- An adjustable leg joins a pipe sled's frame to one of its skids. It stands at 45 degrees across the pipe.
- Upper neighbour: a sleeve of 31 mm bore, 205 mm long. A 6 mm pin crosses it 25 mm from its lower end, and an M8 clamp screw bears on the leg 25 mm above the pin.
- Lower neighbour: a socket of 31 mm bore, 54 mm deep, standing on the skid. A 6 mm pin crosses it 25 mm above the skid.
- Both pins run along the pipe.
- The gap from skid to sleeve must be settable from 100 to 400 mm in 50 mm steps.
- Worst load: 750 N along the pipe, at the underside of the 6 mm skid, when it catches.
- Two people carry the sled, so mass counts.
- Wet mortar gets everywhere. 100 a year.

A round tube slides easily and sheds mortar. I take 30 × 4 mm stock in S355, sawn to 500 mm, drilled in a jig and zinc plated. It weighs 1.3 kg; solid bar would weigh more than twice that.

At the longest setting 100 mm of leg is still inside the sleeve. Nine cross holes of 6.5 mm start 25 mm from the foot and follow at 50 mm. The first takes the socket's pin, and those from 125 to 425 mm give the seven settings. The one at 75 mm serves none. With this pitch the clamp screw never lands on a hole.

The pins' direction puts the holes where the tube is stretched most. Fully out, the first hole below the sleeve sees 750 N × 381 mm over about 1,330 mm³, or 215 MPa, against a yield of 355. Ends and holes have 0.5 mm chamfers, because hands meet them.

CAD program (build123d, mm):

```python
"""Leg."""

import math
from build123d import *

LEG_D, LEG_L = 30, 500
LEG_WALL = 4
LEG_PITCH, LEG_HOLES = 50, 9
PIN_END = 25  # from the lower end of a leg, sleeve or foot socket to its pin
LEG_HOLE = 6.5
CUT_EDGE = 0.5  # chamfer on the cut edges of pieces that are too long for the tumbler
LEG_HOLE_Z = [PIN_END + k * LEG_PITCH for k in range(LEG_HOLES)]


def steps(*rows):
    """A turned face from rows of (diameter, from, to), each with chamfers at its two ends if it has any."""
    return [corner for d, z0, z1, *c in rows for corner in ((d, z0, c[0] if c else 0), (d, z1, c[1] if c else 0))]


LEG = steps((LEG_D, 0, LEG_L, CUT_EDGE, CUT_EDGE)), steps((LEG_D - 2 * LEG_WALL, 0, LEG_L, CUT_EDGE, CUT_EDGE))


def contour(outside, inside):
    """The corners (radius, z) of a turned section, up the outside and back down the inside, with their chamfers."""
    loop = [(Vector(d / 2, z), c) for d, z, c in outside + inside[::-1]]
    corners = []
    for k, (point, c) in enumerate(loop):
        beside = loop[k - 1][0], loop[(k + 1) % len(loop)][0]
        corners += [point + (other - point).normalized() * c for other in beside] if c else [point]
    return [(p.X, p.Y) for p in corners]


def section(outside, inside):
    with BuildSketch(Plane.XZ) as sketch:
        Polygon(*contour(outside, inside), align=None)
    return sketch.sketch


def polar(radius, angles, z=0):
    return [(radius * math.cos(math.radians(a)), radius * math.sin(math.radians(a)), z) for a in angles]


def radial(angle, radius, z):
    """A plane on the side of a round piece, looking outward."""
    return Plane(polar(radius, [angle], z)[0], x_dir=(0, 0, 1), z_dir=polar(1, [angle])[0])


with BuildPart() as leg:
    revolve(section(*LEG), Axis.Z)
    with Locations(*[radial(angle, LEG_D / 2, z) for angle in (90, 270) for z in LEG_HOLE_Z]):
        CounterSinkHole(LEG_HOLE / 2, LEG_HOLE / 2 + CUT_EDGE, LEG_D / 2, counter_sink_angle=90)

result = leg.part
```
